Design the L-shaped arm that carries a pallet on a rough-terrain handler. Two are used on each machine, 600 a year.

The upright part hangs against a flat vertical frame 508 mm high. Separate hooks are welded to its back: the upper one starts 508 mm above the blade's top face and is 36 mm high. The blade's top face is level with the frame's lower edge.

Pallets are up to 1,200 mm deep, with openings 100 mm high, and the driver often meets them at a slight angle. Each arm carries half of 3,000 kg, 500 mm ahead of the upright's front face. On uneven ground one arm may briefly carry it all. The blade scrapes on concrete and gravel.

The heel decides. Half the load is 14.7 kN, and its lever to the middle of the upright is 522 mm, so 7.7 kNm. A bar 120 x 45 mm with slightly leaning edges has about 38,000 mm³, which gives 202 MPa, or 404 MPa if one arm takes everything. That is for a straight bar. On the inner face of the bend, where the radius is 32.5 mm, the stress is 1.38 times as high: 280 MPa, or 560 MPa on one arm. 42CrMo4 at 38 HRC yields near 1,000 MPa, so the heel holds.

I forge it in 42CrMo4 and harden it to 38 HRC, for strength and against scraping. Forging keeps the bar in one piece round the heel, and 600 a year pays for the dies. The edges lean 7 degrees so that the arm leaves them.

The heel's centre line has a 55 mm radius, which avoids a sharp inner corner. The blade is 1,250 mm long, a little more than the deepest pallet. Over the last 620 mm its underside rises until the tip is 12 mm thick, and over the last 500 mm the sides narrow to less than 60 mm, so it finds an opening even at an angle. The upright is 565 mm high, enough to back the whole upper hook.

CAD program (FreeCAD, mm):

```python
"""Fork. The origin lies where the shank's back meets the level of the blade's top."""

from math import cos, radians, sin, tan

import FreeCAD as App
import Part
from FreeCAD import Vector

SIDES = (-1, 1)  # left, right
FORK_W = 120
FORK_T = 45
FORK_L = 1250
FORK_H = 565
HEEL_R = 55
TAPER_L = 620
TIP_T = 12
TIP_W = 55
FORK_DRAFT = 7
FORK_TIP = -FORK_T - FORK_L
EDGE_R = 3

half, lean = FORK_T / 2, FORK_T * tan(radians(FORK_DRAFT))
heel = Vector(-half - HEEL_R, 0, HEEL_R - half)  # centre of the bend
turn = radians(90 - FORK_DRAFT)  # angle of the rounded edges


def rounding(side):
    """Start, middle and end of a rounded corner, from the front to the side."""
    y = FORK_W / 2 - lean - EDGE_R * tan(turn / 2)
    return [
        Vector(-FORK_T + EDGE_R * (1 - cos(a)), side * (y + EDGE_R * sin(a)), heel.z)
        for a in (0, turn / 2, turn)
    ]


# Section of the bar, where the shank meets the heel
left, right = [rounding(side) for side in SIDES]
back_left, back_right = [Vector(0, side * FORK_W / 2, heel.z) for side in SIDES]
curves = [
    Part.LineSegment(left[0], right[0]),
    Part.Arc(*right),
    Part.LineSegment(right[2], back_right),
    Part.LineSegment(back_right, back_left),
    Part.LineSegment(back_left, left[2]),
    Part.Arc(*left[::-1]),
]
bar = Part.Face(Part.Wire([c.toShape() for c in curves]))

shank = bar.extrude(Vector(0, 0, FORK_H - heel.z))
bend = bar.revolve(heel, Vector(0, 1, 0), 90)
blade = bar.rotated(heel, Vector(0, 1, 0), 90).extrude(Vector(FORK_TIP - heel.x, 0, 0))
part = shank.multiFuse([bend, blade])

taper = Part.Face(Part.makePolygon([
    Vector(FORK_TIP, -FORK_W, -TIP_T),
    Vector(FORK_TIP, -FORK_W, -FORK_T),
    Vector(FORK_TIP + TAPER_L, -FORK_W, -FORK_T),
    Vector(FORK_TIP, -FORK_W, -TIP_T),
]))
part = part.cut(taper.extrude(Vector(0, 2 * FORK_W, 0)))

for side in SIDES:
    outer = side * (FORK_W / 2 + 5)
    edge = Part.Face(Part.makePolygon([
        Vector(FORK_TIP - 10, side * TIP_W / 2, -3 * FORK_T),
        Vector(FORK_TIP - 10, outer, -3 * FORK_T),
        Vector(FORK_TIP + TAPER_L + 90, outer, -3 * FORK_T),
        Vector(FORK_TIP - 10, side * TIP_W / 2, -3 * FORK_T),
    ])).extrude(Vector(0, 0, 4 * FORK_T))
    part = part.cut(edge.rotated(Vector(0, 0, 0), Vector(1, 0, 0), side * FORK_DRAFT))

result = part.removeSplitter()
Part.show(result)
```
